A long air cylinder stands on a small steel bracket: a horizontal shelf, 96 wide and 8 thick, on top of a vertical back plate, 96 wide and 56 high, which is screwed to the mast. The shelf alone would droop. Design the stiffener that goes at each side, in the corner below the shelf.

Measure from the back plate's front face. The shelf reaches forward 137.5 mm. The cylinder's axis is at 99 mm, and it presses down with up to 1.7 kN. A rubber buffer under the shelf, at 32 mm, is hit from below now and then with about 7 kN.

Screw heads on the shelf and the back plate reach 36 mm either side of the bracket's middle and must stay free for a key. Indoor dust, painted. That's 120 pieces a year.

Both loads bend the shelf about the back plate, so the stiffener is a tapered web standing on edge. It is laser cut from 8 mm S235, the same plate as the rest of the bracket, and welded in.

Its place is settled by the screws: heads reach 36 mm from the middle and the shelf ends at 48, so an 8 mm web flush with the shelf's edge leaves 4 mm free.

At the back it is 56 deep, the full height of the back plate. The buffer is the harder case: 7 kN x 32 mm is 224 N m, or 112 for each cheek. A section of 8 x 56 has 4,180 mm³, so 27 MPa even without the shelf's help. The cylinder gives about 20.

It runs 130 mm forward, past the cylinder's axis. The lower edge slopes up because the moment falls off, and ends in a blunt 6 mm nose that won't burn away in welding.

CAD program (FreeCAD, mm):

```python
"""Bracket cheek."""

import FreeCAD as App
import Part
from FreeCAD import Vector

BRACKET_T = 8


def plate(points, t):
    """A cut plate on z = 0."""
    corners = [Vector(x, y, 0) for x, y in points]
    face = Part.Face(Part.makePolygon([*corners, corners[0]]))
    solid = face.extrude(Vector(0, 0, t))
    return solid


def make_bracket_cheek():
    return plate([(0, 0), (-130, 0), (-130, -6), (-10, -56), (0, -56)], BRACKET_T)


result = make_bracket_cheek()
Part.show(result)
```
